Design the fixed gear that a printer's arm drives itself round on. It sits under a climbing cage, on a flat seat that reaches from 246 to 265 mm radius about the column's axis. A round register of 491.9 mm diameter, 2 mm high, centres it. The steel above the seat is 7.5 mm thick and can be tapped. The driving pinion has 22 teeth of module 3, is 20 mm wide and runs on an axis 306 mm from the column's. Its face reaches from 2 mm above the seat to 18 mm below. The worst moment is 1,300 N m, when the brake holds the arm in a gust. The mesh runs slowly in the open, with dust about, and its play shows fifteenfold at the nozzle. Twenty a year.

A pinion of 22 teeth at 306 mm asks for 182 teeth of module 3. The gust puts 1,300 / 0.273 = 4.8 kN on the pitch circle. With a face of 15.88 mm and a form factor of about 0.47, one tooth sees 4,760 / (15.88 × 3 × 0.47) = 213 MPa, which C45 bears without hardening. The face also stays within the pinion's width.

I cut the ring by laser, mill its bore to 492 mm and hob the teeth on that bore, so teeth and register share one centre. The teeth are thinned by only 0.08 mm to keep the play small. Twelve holes for M6 screws lie on a 257 mm radius, with 7.7 mm of metal to the bore and 9 mm to the tooth roots. A chamfer at the bore's upper edge leads it onto the register. The surface is blackened.

The model, in build123d:

```python
"""Slew gear. Its underside is z = 0; its top, z = 15.88, bears on the cage's seat, and its bore goes over the register there."""

from math import acos, cos, degrees, pi, radians, sin, tan
from build123d import *

UP = (Align.CENTER, Align.CENTER, Align.MIN)
CLEAR = {3: 3.4, 4: 4.5, 5: 5.5, 6: 6.6, 8: 9, 10: 11, 12: 13.5, 16: 18}
LEAD_IN = 0.6
MODULE = 3
SLEW_BACKLASH = 0.08
GEAR_TEETH, GEAR_T, GEAR_BORE_R, GEAR_BOLT_R = 182, 15.88, 246, 257
RING_BOLTS = 12


def polar(r, angle):
    return r * cos(radians(angle)), r * sin(radians(angle))


def frame_at(origin, z, x=None):
    """The place whose z axis points along z."""
    return Location(Plane(origin, x_dir=x, z_dir=z))


def lead_in(origin, into, d):
    """The chamfer at the mouth of a hole."""
    with BuildPart() as mouth:
        Cone(d / 2 + LEAD_IN, d / 2 - LEAD_IN, 2 * LEAD_IN, align=UP)
    return frame_at(origin, into) * mouth.part


def gear_outline(module, teeth, backlash):
    """Involute teeth of 20 degrees, one of them on +X."""
    pitch = module * teeth / 2
    base, root, tip = pitch * cos(radians(20)), pitch - 1.25 * module, pitch + module
    involute = lambda r: degrees(tan(acos(base / r)) - acos(base / r))
    half = lambda r: degrees((pi * module - 2 * backlash) / 4 / pitch) + involute(pitch) - involute(max(r, base))
    start = max(base, root)
    radii = [start + (tip - start) * k for k in (0, 0.15, 0.4, 0.7, 1)]
    edges = []
    for k in range(teeth):
        at = 360 * k / teeth
        for side in (-1, 1):
            flank = [Vector(polar(r, at + side * half(r))) for r in radii]
            edges.append(Edge.make_spline(flank) if root < base else Edge.make_three_point_arc(*flank[::2]))
            if root < base:
                edges.append(Edge.make_line(polar(root, at + side * half(root)), flank[0]))
        edges.append(Edge.make_three_point_arc(*(polar(tip, at + side * half(tip)) for side in (-1, 0, 1))))
        edges.append(Edge.make_three_point_arc(polar(root, at + half(root)), polar(root, at + 180 / teeth), polar(root, at + 360 / teeth - half(root))))
    return Face(Wire(edges))


def ring_bolts(r):
    return [polar(r, 360 * (k + 0.5) / RING_BOLTS) for k in range(RING_BOLTS)]


with BuildPart() as gear:
    extrude(gear_outline(MODULE, GEAR_TEETH, SLEW_BACKLASH), GEAR_T)
    Hole(GEAR_BORE_R)
    add(lead_in((0, 0, GEAR_T), (0, 0, -1), 2 * GEAR_BORE_R), mode=Mode.SUBTRACT)
    with Locations(*ring_bolts(GEAR_BOLT_R)):
        Hole(CLEAR[6] / 2)

result = gear.part
```
